- Job: carry one side edge of a site machine's sheet hood, and pass crane load from a lifting eye into the frame.
- Datum: the top of the side rail, in line with the inner face of the hood's front; x runs rearward, z up.
- The hood's inner face rises from (0, 0) to (0, 253), slopes at 45° to (142, 395), then runs level.
- Upright posts from the rail support it at x = 255, 743 and 1,318.
- A lifting eye's boss is attached to its inner side at x = 255, and a lid screw's boss at x = 1,308; a front screw's boss sits at x = 0, z = 19.
- Crane load: 1.9 kN upward at the eye, with as much again along the hood when the slings slant at 45°.
- Outdoors, washed daily.
- 400 a year.

One continuous member can follow front, slope and top, so I bend it from a single tube and avoid two mitred welds. Square S235 tube, 25.4 mm with a 2 mm wall, gives the sheet a flat seat and the bosses a flat side to weld to.

Its centreline runs 12.7 mm inside the hood's inner face. Two 45° bends have a centreline radius of 76.2 mm, three times the tube's size. They leave 127 mm of straight between them.

The foot stands on the rail, and the tube ends 21 mm behind the last post's centre, so the lid's boss has support. The eye's boss sits beside a post, 29 mm from the tube's centre, so the upward pull goes down the post with 1.9 kN × 29 mm = 55 N m of bending. The lengthwise pull bends the foot and the three posts together: 1,900 N / 4 × 190 mm = 90 N m, or about 71 MPa in this tube.

The weld to the rail closes the foot. With an open rear end, wash water that gets in would stay in the foot and rust the 2 mm wall from within. So a cap 23.4 mm square, of 1.9 mm sheet, is welded all round over the rear end. It lies 1 mm inside the tube's outline, which gives the weld a ledge to fill. The weld is ground flush on top and outside, where the sheet lies on the tube.

The part in build123d (millimetres):

```python
"""Hoop. The origin is the middle of the tube's foot, 12.7 behind the datum at the hood's inner face."""

from build123d import *

T19 = 1.9
NOSE_X, SKIRT_Z, TOP_Z, CHAMFER = -275, 455, 893, 143
KNEE, CREST = (NOSE_X, TOP_Z - CHAMFER), (NOSE_X + CHAMFER, TOP_Z)
RIVET_NUT_HEAD = (13, 1.5)
RAIL = 38.1
RAIL_Z = SKIRT_Z + T19 + RIVET_NUT_HEAD[1]
HOOP, HOOP_WALL, HOOP_R, HOOP_END = 25.4, 2, 3, 1066
RAIL_TOP = RAIL_Z + RAIL


def beside(points, by):
    """The line that runs so far to the right of a line of corners."""
    ways = [Vector(b[0] - a[0], b[1] - a[1]).normalized() for a, b in zip(points, points[1:])]
    rights = [Vector(w.Y, -w.X) for w in ways]
    shifts = [(m + n) * (by / (1 + m.dot(n))) for m, n in zip(rights[:1] + rights, rights + rights[-1:])]
    return [(p[0] + s.X, p[1] + s.Y) for p, s in zip(points, shifts)]


def hoop_line():
    """The middle of the tube that carries the hood's edge."""
    return beside([(NOSE_X, RAIL_TOP), KNEE, CREST, (HOOP_END, TOP_Z)], T19 + HOOP / 2)


HOOP_FOOT, HOOP_BEND = hoop_line()[0], 3 * HOOP

with BuildPart() as hoop:
    with BuildLine() as path:
        FilletPolyline(*[(x - HOOP_FOOT[0], 0, z - HOOP_FOOT[1]) for x, z in hoop_line()], radius=HOOP_BEND)
    with BuildSketch():
        RectangleRounded(HOOP, HOOP, HOOP_R)
        RectangleRounded(HOOP - 2 * HOOP_WALL, HOOP - 2 * HOOP_WALL, HOOP_R - HOOP_WALL, mode=Mode.SUBTRACT)
    sweep(path=path.line)
    with Locations(hoop.faces().sort_by(Axis.X)[-1].center()):  # a cap keeps wash water out of the rear end; the weld fills the ledge round it
        Box(T19, HOOP - HOOP_WALL, HOOP - HOOP_WALL, align=(Align.MIN, Align.CENTER, Align.CENTER))

result = hoop.part
```
